Rain must not reach the flame through the outlet windows at the top of an oil lantern. Design the cap that covers them; the user also lifts the chimney by it.

The cap is fixed to the crown. The datum is the underside of the crown's flange, which is 0.3 mm thick and 69 mm across, with a rim turned up to 1.5 mm. The windows are in a 53 mm wall below, from 4.8 to 12.3 mm under the datum, and must stay open.

A wire ring is held at the centre by a clip with two flat feet, together 16 × 6 mm and 0.6 mm thick, to be welded on. The ring lies down to either side and reaches 29 mm from the centre. Pulled upright, it loads the clip with 30 N.

The cap gets to about 180 °C and stands outdoors. Yearly number: 200,000.

The cap is a shallow lid, 70 mm across, drawn from 0.5 mm DC01 steel and painted black. It reaches 8.5 mm beyond the window wall, so rain falling steeper than about 56 degrees to the horizontal misses the windows altogether.

Its rim is drawn upright, set over the crown's flange and curled under it, back in to a radius of 32.5 mm. The curl holds all round and needs no screws or solder at 180 °C.

The ring's pull bends the middle of the lid. Against 0.3 mm, the 0.5 mm sheet cuts that stress 2.8 times. The raised top and the steps down to the rim stiffen it further.

At the centre is a flat dish, 0.7 mm deep and about 24 mm across. It takes the clip's 16 mm length and gives both feet a flat face for spot welds.

The part in FreeCAD (millimetres):

```python
"""Rain cap."""

import FreeCAD as App
import Part
from FreeCAD import Vector
from math import copysign, cos, tan

rain_r, rain_h = 35, 8.5
rain_t = 0.5  # the ring pulls on it
dish_z = rain_h - 0.7  # the clip sits in a shallow dish
rain_rows = [(0, dish_z), (12.5, dish_z, 2), (14.5, rain_h, 2), (24, rain_h, 3), (28.5, 4, 2), (rain_r, 2.5, 1.2), (rain_r, -rain_t, 1.2), (32.5, -rain_t)]


def rounded(corners, radii):
    """Straights through the corners, joined by arcs."""
    edges = []
    last = corners[0]
    for before, corner, after, r in zip(corners, corners[1:], corners[2:], radii[1:]):
        u, v = (corner - before).normalize(), (after - corner).normalize()
        half = u.getAngle(v) / 2
        reach = r * tan(half)
        start, end = corner - u * reach, corner + v * reach
        edges.append(Part.makeLine(last, start))
        if r > 0:
            middle = corner + (v - u).normalize() * (r / cos(half) - r)
            edges.append(Part.Arc(start, middle, end).toShape())
        last = end
    edges.append(Part.makeLine(last, corners[-1]))
    edges.append(Part.makeLine(corners[-1], corners[0]))
    return Part.Face(Part.Wire(edges))


def contour(rows, inset=0):
    """The corners and radii of the line through rows, moved to its right by inset."""
    points = [Vector(row[0], 0, row[1]) for row in rows]
    rights = [(b - a).normalize().cross(Vector(0, -1, 0)) for a, b in zip(points, points[1:])]
    turns = list(zip(rights[:1] + rights, rights + rights[-1:]))
    corners = [point + (m + n) * (inset / (1 + m.dot(n))) for point, (m, n) in zip(points, turns)]
    radii = [row[2] + inset * copysign(1, -m.cross(n).y) for row, (m, n) in zip(rows[1:-1], turns[1:])]
    return corners, [0, *radii, 0]


def wall(rows, thickness):
    """The section of a sheet that lies to the right of rows."""
    face, face_radii = contour(rows)
    back, back_radii = contour(rows, thickness)
    return rounded(face + back[::-1], face_radii + back_radii[::-1])


result = wall(rain_rows, rain_t).revolve(Vector(0, 0, 0), Vector(0, 0, 1), 360)
Part.show(result)
```
